Design the single-use body of a 96-well deep-well plate; we need 1,000,000 a year. Each well holds 2.0 mL plus 3 mm of headroom.

From the bench and the outer edges:
- Nest: footprint 127.76 x 85.48 mm, upright edge 2.41 mm high.
- Pipettes: 12 columns by 8 rows at 9 mm pitch, A1 centred 14.38 and 11.24 mm from the edges.
- Heater: strips 9 x 75 mm rise under columns 1, 6, 7 and 12. Their pockets, 4.5 mm in radius and 2 mm deep, must seat the wells. Well bottoms stay 1 mm or more above the bench.
- Film: 0.7 mm of flat width round every mouth, pressed by a flat platen at 300 N.

Height limit: 48 mm. Filled at 1.2 g/mL, it spins at 4,000 x g on a flat carrier, about 13 kN in all. It meets ethanol, bleach, -80 °C and 121 °C steam. Nobody trims or assembles it.

Steam and bleach point to medical polypropylene, and the volume with no hand work to one injection moulding.

Square wells with 8.2 mm mouths leave 0.8 mm of land for the film. At 39.1 mm deep they hold 2.26 mL to the brim, so 2.0 mL leaves 3.9 mm. Draft of 0.6 degrees a side releases the pins.

The heater's pockets fix the cups' outside at 4.5 mm radius; a 1.1 mm wall passes the heat. Cups hang 1.7 mm up, so seated strips reach 3.7 mm, just under the base's 3.8 mm ceiling.

The thin ledge can't carry 13 kN to the foot. Two rib grids, under columns 3 and 4 and columns 9 and 10, take it straight down: 13,000 N / 970 mm² = 13 MPa on average. They leave the heated columns open.

The land stands 0.5 mm above the top flange, which keeps the platen on the film. Valve-gate stubs lie recessed in the ribs, clear of the bench.

CAD program (build123d, mm):

```python
"""Plate. The origin is the middle of the footprint, on the bench; Z points up and A1 lies at -X, +Y."""

from math import cos, radians, sin, tan
from build123d import *

COLUMNS, ROWS, PITCH = 12, 8, 9
HEIGHT = 41.9
MOUTH, MOUTH_R = 8.2, 0.4
WELL_DRAFT = 0.6  # degrees a side; a well takes 2.2 mL nominal, 2.0 mL working
CUP_R, CUP_WALL = 4.5, 1.1
CUP_CLEAR = 1.7  # above the bench
CUP_CONE = 25  # degrees a side
CUP_TOP = 12  # the cones have run out in the outer walls below this
WEB_Z = 8  # the crossings between the cups are cored up to here
CUP_CREASE = (4, 4.7)  # radius and lowest point of the lands that blunt the creases between cups
FOOT = (127.76, 85.48, 2)  # ANSI/SLAS 1
RISER = (125, 82.7, 3)
WEB = (105, 69, 0.8)  # the wall that closes the gaps between the outer cups
BLOCK = (109.5, 73.5, 0.8)
FLANGE = (122.5, 81, 3)
LAND = (110.5, 74.5, 1)
FOOT_H = 2.41  # ANSI/SLAS 3 short flange
RISER_SLOPE = 25
LEDGE_Z, LEDGE_R = 5, 0.8
ROOT_R = 0.5  # where the cups stand in the ledge
CORNER_RIB_T = 1
BASE_T, RIM_WALL = 1.2, 1.5
INSIDE_DRAFT = 4
SLIDE_DRAFT = 0.15
MARK_D, MARK_DEPTH = 3, 0.1
MARK_SPACING = (116, 27)  # round tool marks under the ledge
RIB_COLUMNS, RIB_WIDTH, RIB_SPACING = 2, 17.6, 6 * PITCH
RIB_T, RIB_DRAFT = 1.5, 0.6
RIB_CREASE = (3.5, 3.3)  # the lands between ribs and cups
GATE_SPACING = (RIB_SPACING, 4 * PITCH)
GATE_D, GATE_STUB, GATE_DRAFT = 1.6, 0.5, 15
GATE_RECESS_D, GATE_RECESS = 5, 0.6  # keeps the stub off the bench
LAND_H, LAND_SLOPE = 0.5, 30
FLANGE_T, FLANGE_ROOT_R = 1.6, 0.8
FLANGE_Z = HEIGHT - LAND_H
CUT_CORNER = 6.5  # at H1
NOTCH_MOUTH, NOTCH_FLOOR, NOTCH_DEPTH, NOTCH_R = 50, 46, 3.5, 2
HANGING = (Align.CENTER, Align.CENTER, Align.MAX)


def outline(size, z, inset=0):
    """A rounded rectangle at height z."""
    length, width, radius = size
    with BuildSketch(Plane.XY.offset(z)) as sketch:
        RectangleRounded(length - 2 * inset, width - 2 * inset, max(radius - inset, MOUTH_R))
    return sketch.sketch


def cup(radius, top):
    """A ball end and its tangent cone, up to the height top."""
    centre, slant = CUP_CLEAR + CUP_R, radians(CUP_CONE)
    tip, tangent = (0, centre - radius), (radius * cos(slant), centre - radius * sin(slant))
    rim = (tangent[0] + (top - tangent[1]) * tan(slant), top)
    with BuildPart() as body:
        with BuildSketch(Plane.XZ.rotated((0, 0, 45))):
            with BuildLine():
                RadiusArc(tip, tangent, -radius)
                Polyline(tangent, rim, (0, top), tip)
            make_face()
        revolve(axis=Axis.Z)
    return body.part


def well():
    """The room in one well: a tapered square that runs out in the cup."""
    with BuildPart() as room:
        with BuildSketch():
            Rectangle(MOUTH, MOUTH)
        extrude(amount=HEIGHT)
        draft(room.faces().filter_by(Axis.Z, reverse=True), Plane.XY.offset(HEIGHT), -WELL_DRAFT)
        fillet(room.edges().group_by(Axis.Z)[1], MOUTH_R)
        add(cup(CUP_R - CUP_WALL, HEIGHT), mode=Mode.INTERSECT)
    return room.part


def crease_lands(radius, z, columns):
    """Rods through the cups of each row and column, from z up, which show only in the creases."""
    with BuildPart() as rods, Locations((0, 0, z + radius)):
        with GridLocations(PITCH, 0, columns, 1):
            Cylinder(radius, ROWS * PITCH, rotation=(90, 0, 90))
        with GridLocations(0, PITCH, 1, ROWS):
            Cylinder(radius, (columns - 0.5) * PITCH, rotation=(0, 90, 180))
    return rods.part


def ribs():
    """One of the two grids of ribs under the block."""
    step = (RIB_WIDTH - RIB_T) / RIB_COLUMNS
    with BuildPart() as grid:
        with BuildSketch():
            RectangleRounded(RIB_WIDTH, ROWS * PITCH + RIB_T, RIB_T / 2)
            with GridLocations(step, PITCH, RIB_COLUMNS, ROWS):
                RectangleRounded(step - RIB_T, PITCH - RIB_T, MOUTH_R, mode=Mode.SUBTRACT)
        extrude(amount=WEB_Z)
        draft(grid.faces().filter_by(GeomType.PLANE).filter_by(Axis.Z, reverse=True), Plane.XY, -RIB_DRAFT)
        add(crease_lands(*RIB_CREASE, RIB_COLUMNS))
    return grid.part


def underside():
    """The room under the plate: hollow of the base and gaps between the cups and ribs."""
    ceiling, slant = LEDGE_Z - BASE_T, radians(RISER_SLOPE)
    with BuildPart() as room:
        extrude(outline(FOOT, 0, RIM_WALL), FOOT_H - BASE_T, taper=INSIDE_DRAFT)
        extrude(outline(RISER, 0, BASE_T / cos(slant) - FOOT_H * tan(slant)), ceiling, taper=RISER_SLOPE)
        extrude(outline(WEB, ceiling, BASE_T), WEB_Z - ceiling, taper=INSIDE_DRAFT)
        with Locations((0, 0, ceiling)), GridLocations(*MARK_SPACING, 2, 2):
            Cylinder(MARK_D / 2, 2 * MARK_DEPTH)
        with GridLocations(PITCH, PITCH, COLUMNS, ROWS):
            add(cup(CUP_R, WEB_Z + 1), mode=Mode.SUBTRACT)
        add(crease_lands(*CUP_CREASE, COLUMNS), mode=Mode.SUBTRACT)
        with GridLocations(RIB_SPACING, 0, 2, 1):
            add(ribs(), mode=Mode.SUBTRACT)
        with Locations((0, 0, GATE_RECESS)), GridLocations(*GATE_SPACING, 2, 2):
            Cylinder(GATE_RECESS_D / 2, GATE_RECESS, align=HANGING)
            Cone(GATE_D / 2, GATE_D / 2 + GATE_STUB * tan(radians(GATE_DRAFT)), GATE_STUB, align=HANGING, mode=Mode.SUBTRACT)
    return room.part


def scallops():
    """The room round the foot of the well block, where the outer cups show."""
    with BuildPart() as room:
        extrude(outline(FOOT, 0) - outline(WEB, 0), CUP_TOP)
        with GridLocations(PITCH, (ROWS - 1) * PITCH, COLUMNS, 2):
            add(cup(CUP_R, CUP_TOP), mode=Mode.SUBTRACT)
        with GridLocations((COLUMNS - 1) * PITCH, PITCH, 2, ROWS - 2):
            add(cup(CUP_R, CUP_TOP), mode=Mode.SUBTRACT)
    return room.part


def base():
    """The foot, and the step up to the ledge."""
    with BuildPart() as body:
        extrude(outline(FOOT, 0), FOOT_H)
        extrude(outline(RISER, FOOT_H), LEDGE_Z - SLIDE_DRAFT - FOOT_H, taper=RISER_SLOPE)
        fillet(body.edges().group_by(Axis.Z)[-1], LEDGE_R)
        loft([body.faces().sort_by(Axis.Z)[-1], outline(WEB, LEDGE_Z, BASE_T / 2)], ruled=True)
    return body.part


def top_flange():
    """The flange round the mouths, with the cut corner at H1 and the notch at column 12."""
    end, under = FLANGE[0] / 2, FLANGE_Z - FLANGE_T
    with BuildPart() as flange:
        loft([outline(BLOCK, under - SLIDE_DRAFT), outline(FOOT, under), outline(FOOT, FLANGE_Z)], ruled=True)
        with BuildSketch() as plan:
            Rectangle(*FLANGE[:2])
            chamfer(plan.vertices().group_by(Axis.X)[0].sort_by(Axis.Y)[0], CUT_CORNER)
            fillet(plan.vertices(), FLANGE[2])
            Polygon((end, NOTCH_MOUTH / 2), (end - NOTCH_DEPTH, NOTCH_FLOOR / 2),
                    (end - NOTCH_DEPTH, -NOTCH_FLOOR / 2), (end, -NOTCH_MOUTH / 2), align=None, mode=Mode.SUBTRACT)
            fillet(plan.vertices().filter_by_position(Axis.Y, -NOTCH_MOUTH / 2, NOTCH_MOUTH / 2), NOTCH_R)
        extrude(amount=HEIGHT, mode=Mode.INTERSECT)
    return flange.part


with BuildPart() as plate:
    # Well block, with the top flange and the raised land that the film seals on
    extrude(outline(BLOCK, FOOT_H), FLANGE_Z - FOOT_H)
    add(top_flange())
    walls = plate.faces().filter_by(Axis.Z, reverse=True).group_by(Axis.Z)[0]
    fillet(walls.edges().group_by(Axis.Z)[-1], FLANGE_ROOT_R)
    extrude(outline(LAND, FLANGE_Z), LAND_H, taper=LAND_SLOPE)
    # The outer cups stand in the ledge, and a rib carries each corner of the block down to it
    add(scallops(), mode=Mode.SUBTRACT)
    add(base())
    fillet(plate.edges().filter_by_position(Axis.Z, LEDGE_Z - SLIDE_DRAFT / 2, LEDGE_Z), ROOT_R)
    with BuildSketch():
        for x, y in ((1, 1), (-1, 1), (-1, -1), (1, -1)):
            with Locations((x * BLOCK[0] / 2, y * BLOCK[1] / 2)):
                Rectangle(PITCH, CORNER_RIB_T, rotation=45 * x * y)
        add(outline(BLOCK, 0), mode=Mode.INTERSECT)
    extrude(amount=CUP_TOP)
    # Open underside and wells
    add(underside(), mode=Mode.SUBTRACT)
    with GridLocations(PITCH, PITCH, COLUMNS, ROWS):
        add(well(), mode=Mode.SUBTRACT)

result = plate.part
```
